A geared drive tips the torso of a wall-climbing robot, and this part holds that drive between two upright side plates 112 mm apart. Depths run from its right end, and angles from straight ahead toward off the wall. Each plate brings eight M6 screws on a 128 mm circle, starting at 22.5°. The drive enters from the right: 115.9 mm across, but 115.1 from 44 deep to its shoulder, with a 2 mm O-ring on a 112 mm groove floor 45.7 to 48.4 deep and a shoulder that stops at 50. Beyond that it is 110 across and ends 105 deep. Its eight M5 radial threads lie 8.25 deep, starting at 0°. A 114 × 2 O-ring seals the left plate. A cable saddle of 70 mm radius takes two M4 screws at 80°, 18 and 94 deep, and a 10.94 mm duct is glued in at 180°, 104 deep. Torque peaks at 450 N·m, outdoors in rain and dust. 50 a year.

The part must centre the drive, pass 450 N·m to the side plates and stay dry inside. It is a plain tube, so I turn it from 6061-T6 tube, 140 mm outside to suit the saddle and 112 long.

The seat is 116 mm. Its last 5 mm narrow to 115.2, reached by a 30° lead. The O-ring therefore passes the screw holes unsqueezed and is then pressed by 20%. A step to 113 stops the drive and still clears its 110 mm body.

The eight countersunk M5 holes each carry 450 / 0.058 / 8 = 970 N. The 12 mm wall puts the end faces' M6 threads in its middle, with 3 mm of metal on each side at the drive's end. They sit halfway between the radial holes, so the two rows never meet.

At the left end a recess 118 across and 1.5 deep squeezes the 2 mm cord by a quarter. The M4 threads are blind, so they let no water in.

The part in build123d (millimetres):

```python
"""Waist housing. z = 0 is its right end, and depths run toward -z; x points straight ahead, and y off the wall. The cheeks are the two side plates."""

import math
from dataclasses import dataclass
from functools import cache
from build123d import *

BREAK = 0.3  # turned edges, and the lead-in of every seat
SLIP = 0.04  # a pilot is this much under its bore
DRILL_POINT = 0.3  # height of a drill's point, of its diameter
PITCH = {2.5: 0.45, 3: 0.5, 4: 0.7, 5: 0.8, 6: 1, 8: 1.25, 10: 1.5, 12: 1.75, 16: 1.5}
CLEAR = {2.5: 2.9, 3: 3.4, 4: 4.5, 5: 5.5, 6: 6.6, 8: 9, 10: 11, 12: 13.5}
SUNK_HEAD = 2.24  # ISO 10642, of the thread's diameter
COUNTERBORE = {3: 6, 4: 8, 5: 10, 6: 11, 8: 15}
BEARINGS = {6802: (15, 24, 5), 6803: (17, 26, 5), 6805: (25, 37, 7), 6806: (30, 42, 7), 6005: (25, 47, 12), 6007: (35, 62, 14)}


@dataclass(frozen=True)
class Size:
    name: str
    skin: float  # the link's outside diameter
    seat: float  # the link's bore
    flange: float  # the reducer's diameter
    length: float  # of the reducer's case, from the output face; the wave generator's hub stands out behind it
    flange_length: float
    nose: float
    case_circle: float
    output: float
    output_circle: float
    output_screw: float
    screws: int  # in each radial row
    case_screws: int
    output_screws: int
    stator: float
    stator_length: float
    rotor: float
    reducer: int  # catalogue size
    ratio: int
    watts: int
    rated: float  # Nm: within the motor's torque x ratio x 0.7, and the reducer's limit of mean torque
    peak: float
    speed: float
    hold: float  # the brake's torque, on the rotor
    brake: float  # its diameter, without the ears
    brake_length: float
    tilt: float  # Nm that the output bearing takes
    grams: tuple  # reducer, motor, brake
    wire: float  # the motor's leads, in PTFE: AWG 16
    lead_hole: float
    sockets: float  # the radius on which the board's sockets stand
    motor_socket: tuple  # along that circle: its pins, and the back of its plug
    bearing: int = 6802  # on the rotor's shaft
    front_bearing: int = 6803  # on the wave generator's hub
    cord: float = 1.5  # of the O-rings in the seats
    case_screw: float = 3
    case_screw_length: float = 25
    radial_screw: float = 2.5
    radial_z: float = 5
    stack_screw: float = 2.5
    stack_screw_length: float = 22
    face: float = 11  # the reducer's output flange stands this far past the seam
    flange_depth: float = 11
    seat_length: float = 8
    cup_height: float = 4.8
    encoder: float = 29  # two-track ring for iC-MU: 32 and 31 pole pairs of 2.56 give 17 bits; 64 and 63 on the 56 ring give 18
    tube: float = 10
    slip: float = SLIP  # of the cartridge in its seat
    row_turn: float = 0.5  # the radial screws begin this far round, in steps

    shaft = property(lambda j: BEARINGS[j.bearing][0])
    bearing_outside = property(lambda j: BEARINGS[j.bearing][1])
    bearing_width = property(lambda j: BEARINGS[j.bearing][2])
    hub = property(lambda j: BEARINGS[j.front_bearing][0])
    front_outside = property(lambda j: BEARINGS[j.front_bearing][1])
    overall = property(lambda j: j.length + j.bearing_width)  # the reducer's length, over that hub
    o_ring = property(lambda j: j.seat - 2 * j.cord)
    sealed = property(lambda j: j.seat - 2 * j.cord * O_RING_SQUEEZE)  # the bore steps down to this, so that the O-ring passes the screws' holes unsqueezed
    cored = property(lambda j: j.sealed - 2 * LINK_STOCK)
    body = property(lambda j: j.seat - 6)  # the motor housing behind its seat
    stack_circle = property(lambda j: (j.body + j.stator) / 2)
    shaft_end = property(lambda j: j.shaft - 1)
    shaft_middle = property(lambda j: j.shaft + 2.5)
    seal = property(lambda j: j.front_outside - 3)
    boss = property(lambda j: j.bearing_outside + 3)  # round the rear bearing, and the brake's two pilots
    front_boss = property(lambda j: min(j.front_outside + 4, j.rotor + 4))
    flexspline = property(lambda j: j.nose - 4)
    pilot = property(lambda j: j.flexspline + 2)
    z_nose = property(lambda j: j.face - 3)
    z_web = property(lambda j: j.face - j.flange_depth)  # behind the reducer's output flange
    z_housing = property(lambda j: j.face - j.length)
    z_ring = property(lambda j: j.z_housing + j.flange_length)
    z_case_screw = property(lambda j: j.z_housing + j.case_screw_length - 2 * j.case_screw)
    z_cam = property(lambda j: j.z_housing + SEAL_WIDTH + 0.5)  # the wave generator's shoulder
    z_shoulder = property(lambda j: j.z_housing - j.seat_length)
    z_bearing = property(lambda j: j.z_housing - j.bearing_width)
    z_stator = property(lambda j: j.z_bearing + 2)  # both bearings reach in under the end turns
    z_tail = property(lambda j: j.z_stator - j.stator_length)
    z_shield = property(lambda j: j.z_tail - TAIL_GAP - SPIGOT)
    z_rear = property(lambda j: j.z_tail + 1.5)
    z_brake = property(lambda j: j.z_rear - j.bearing_width)
    z_cup = property(lambda j: j.z_brake - j.brake_length)
    z_board = property(lambda j: j.z_cup - j.cup_height)
    z_top = property(lambda j: j.z_board - BOARD_THICK)


W = Size("W", 140, 116, 112, 54, 14, 88, 102, 78, 62, 6, 8, 8, 8, 85, 27, 52, 32, 160, 400, 230, 450, 30, 3.2, 71, 19, 300, (2000, 680, 450), 1.9, 6, 38, (8, -13),
         bearing=6805, front_bearing=6806, cord=2, case_screw=5, case_screw_length=30, radial_screw=5, radial_z=8, stack_screw=4, stack_screw_length=35, face=17, flange_depth=15,
         seat_length=13, cup_height=6.5, encoder=56, tube=18, slip=0.1, row_turn=0)
SEAM = 0.5  # gap between two links; what gets in ends at the output bearing's seal and at the O-rings
O_RING_SQUEEZE = 0.2
SEAL_LEAD = 30
HUB_TOP = 11.5
SPIGOT = 1
SEAL_WIDTH = 3
TAIL_GAP = 1
BOARD_THICK = 1.6
RADIAL_RECESS = 0.25
LINK_STOCK = 1.5  # a side, between a cast bore and its seat
COLLAR_SHADOW = 20
CHEEK_INSIDE = 56
CHEEK_CIRCLE = 128
WAIST_HOLE = 11
LANE_SCREWS = (-38, 38)
CLAMP_ANGLE = 80


@dataclass(frozen=True)
class Drilled:
    """A hole as the shop needs it. Its place has z pointing out of the metal; depth is that of the full diameter."""
    place: Location
    d: float
    depth: float
    tap: float = 0
    thread: float = 0
    sink: float = 0
    counterbore: tuple = ()
    ream: bool = False
    through: bool = False


def half_section(points):
    """A face through (diameter, z) points, to be revolved about z."""
    return Face(Wire.make_polygon([(d / 2, 0, z) for d, z in points]))


def broken(points, size=BREAK):
    """A closed (diameter, z) outline, drawn counter-clockwise, with its square outside corners chamfered."""
    out = []
    for a, b, c in zip(points[-1:] + points[:-1], points, points[1:] + points[:1]):
        u, v = Vector((b[0] - a[0]) / 2, b[1] - a[1]), Vector((c[0] - b[0]) / 2, c[1] - b[1])
        if b[0] and min(u.length, v.length) > 2.2 * size and u.normalized().cross(v.normalized()).Z > 0.99:
            u, v = u.normalized() * size, v.normalized() * size
            out += [(b[0] - 2 * u.X, b[1] - u.Y), (b[0] + 2 * v.X, b[1] + v.Y)]
        else:
            out.append(b)
    return out


def steps(*row):
    """z, diameter, z, diameter, ..., z with z rising, as (diameter, z) points."""
    return [(row[k], row[k + way]) for k in range(1, len(row), 2) for way in (-1, 1)]


def turned(part, outside, inside=None, edge=BREAK):
    """The section of a round piece between its outside and its bore, both listed with z rising."""
    inside = inside or [(0, outside[0][1]), (0, outside[-1][1])]
    part.section = broken(outside + inside[::-1], edge) if edge else outside + inside[::-1]
    return half_section(part.section)


def drill(part, places, d, depth, **more):
    """Cuts one hole at each place, and notes it for the shop."""
    holes = [Drilled(place, d, depth, **more) for place in places]
    h = holes[0]
    wide = h.tap or d
    mouth = [(h.sink + 1, 0.5), (wide, (wide - h.sink) / 2)] if h.sink else [(h.counterbore[0], 0.5), (h.counterbore[0], -h.counterbore[1]), (wide, -h.counterbore[1])] if h.counterbore else [(wide, 0.5)]
    foot = [(wide, -depth - 0.01), (0, -depth - 0.01)] if h.through else [*([(wide, -h.thread), (d, -h.thread)] if h.tap else []), (d, -depth), (0, -depth - DRILL_POINT * d)]
    tool = Solid.revolve(half_section([(0, 0.5), *mouth, *foot]), 360, Axis.Z)
    add([place * tool for place in places], mode=Mode.SUBTRACT)
    part.holes = getattr(part, "holes", []) + holes


def clearance(part, places, screw, depth, sunk=False, counterbore=0, recess=0.1):
    drill(part, places, CLEAR[screw], depth, through=True, sink=(SUNK_HEAD * screw + 2 * recess) * sunk, counterbore=(COUNTERBORE[screw], counterbore) if counterbore else ())


def tapped(part, places, screw, thread, through=False):
    core = round(screw - PITCH[screw], 2)
    drill(part, places, core, thread if through else thread + 2.5 * PITCH[screw], tap=screw, thread=thread, through=through)


def finished(part):
    """The builder's solid, with what the shop needs to know of it."""
    solid = part.part
    solid.holes, solid.section = getattr(part, "holes", []), getattr(part, "section", None)
    return solid


FLIP = Rot(180, 0, 0)


def around(circle, count, z=0, start=0, down=False):
    """Places on a bolt circle, looking up or down."""
    return [Rot(0, 0, start + 360 * k / count) * Pos(circle / 2, 0, z) * (FLIP if down else Location()) for k in range(count)]


def radial(diameter, count, z, start=0):
    """Places on a cylinder, looking outward."""
    return [Rot(0, 0, start + 360 * k / count) * Pos(diameter / 2, 0, z) * Rot(0, 90, 0) for k in range(count)]


def radial_places(j, diameter, side, barrel=False):
    """The row of screws behind (-1) or ahead of (1) the seam; a barrel has none where its collar would bar the tool."""
    row = radial(diameter, j.screws, side * (j.radial_z + SEAM / 2), j.row_turn * 360 / j.screws)
    return [place for k, place in enumerate(row) if not barrel or abs((k + j.row_turn) * 360 / j.screws - 180) > COLLAR_SHADOW]


def seat_floor(j, side):
    """The shoulder on which a cartridge (side -1) or an output hub (side 1) stops."""
    return HUB_TOP if side > 0 else j.z_shoulder


def seat_bore(j, side):
    """A seat's (diameter, z) points, with z rising."""
    floor, lead = seat_floor(j, side), (j.seat - j.sealed) / 2 / math.tan(math.radians(SEAL_LEAD))
    edge = floor - side * 2.5 * j.cord
    return [(j.seat, SEAM * (side > 0)), (j.seat, edge - side * lead), (j.sealed, edge), (j.sealed, floor)][::side]


WAIST_CABLE_Z = -2 * CHEEK_INSIDE + WAIST_HOLE / 2 + 2.5
O_RING, O_RING_CORD, O_RING_SEATED = 114, 2, 1.5  # under the left cheek, which closes the driver board's room


def cheek_places(z, down=False):
    return around(CHEEK_CIRCLE, W.screws, z, 180 / W.screws, down)


@cache
def make_waist_housing():
    back = -2 * CHEEK_INSIDE
    with BuildPart() as p:
        revolve(turned(p, steps(back, W.skin, 0), steps(back, O_RING + 2 * O_RING_CORD, back + O_RING_SEATED, W.seat - 3, W.z_shoulder) + seat_bore(W, -1)), Axis.Z)
        tapped(p, [radial(W.skin, 1, y - CHEEK_INSIDE, CLAMP_ANGLE)[0] for y in LANE_SCREWS], 4, 7.5)
        tapped(p, cheek_places(0), 6, 14.5)
        tapped(p, cheek_places(back, down=True), 6, 14.5)
        clearance(p, radial_places(W, W.skin, -1), W.radial_screw, (W.skin - W.seat) / 2 + 0.3, sunk=True, recess=RADIAL_RECESS)
        drill(p, radial(W.skin, 1, WAIST_CABLE_Z, 180), WAIST_HOLE, (W.skin - W.seat) / 2 + 3, through=True)
    return finished(p)


result = make_waist_housing()
```
